A laboratory shaker stands on four adjustable rubber feet. This part is the metal core of one foot. Heights are from the bench.

- A rubber pad, 40 mm across and 9 mm high, is moulded round its lower end. The pad must not pull off or turn on it.
- The machine's base has an M8 thread from 20 to 36 mm, with a 4 mm lock nut (13 mm across flats) under it.
- The foot must screw out by 6 mm and keep about one diameter of thread engaged.
- It is turned by a wrench with the machine standing on the bench.
- Load: 60 N down and 12 N sideways at the bench, alternating at up to 13 Hz.
- Spilled water and cleaning alcohol reach it.
- 12,000 a year.

At 12,000 a year a headed and thread-rolled part suits this shape, since flange, hexagon and shank all lie on one axis. The material is C10C cold-heading steel, zinc plated against spills.

A flange 19 mm across and 2.5 mm thick lies buried in the rubber and stops the pad from pulling off. The hexagon starts on the flange, so its lowest 2 mm are also in the rubber and key the pad against turning. The 4.5 mm above the pad is free for the wrench. It measures 13 mm across flats, like the lock nut, so one size of wrench does both.

The M8 shank ends at 35 mm and has 15 mm in the base. Screwed out by five turns, 6.25 mm, it keeps 8.75 mm. Sideways load at that height bends it at the nut with 12 × 22 = 264 N mm, about 10 MPa at the thread root.

CAD program (CadQuery, mm):

```python
"""Foot stem. Its flange lies buried in the pad"""

import math

import cadquery as cq

STEM_FLANGE_D, STEM_FLANGE_Z, STEM_HEX, STEM_HEX_Z, STEM_TOP = 19, (4.5, 7), 13, 13.5, 35  # the hexagon takes the levelling wrench

low, high = STEM_FLANGE_Z
corner_r = STEM_HEX / 2 / math.cos(math.pi / 6)
hex_points = [
    (corner_r * math.cos(i * math.pi / 3), corner_r * math.sin(i * math.pi / 3))
    for i in range(6)
]

flange = cq.Workplane("XY", origin=(0, 0, low)).circle(STEM_FLANGE_D / 2).extrude(high - low)
rod = cq.Workplane("XY", origin=(0, 0, low)).circle(4).extrude(STEM_TOP - low)
hexagon = (
    cq.Workplane("XY", origin=(0, 0, high))
    .polyline(hex_points)
    .close()
    .extrude(STEM_HEX_Z - high)
)

result = flange.union(rod).union(hexagon)
```
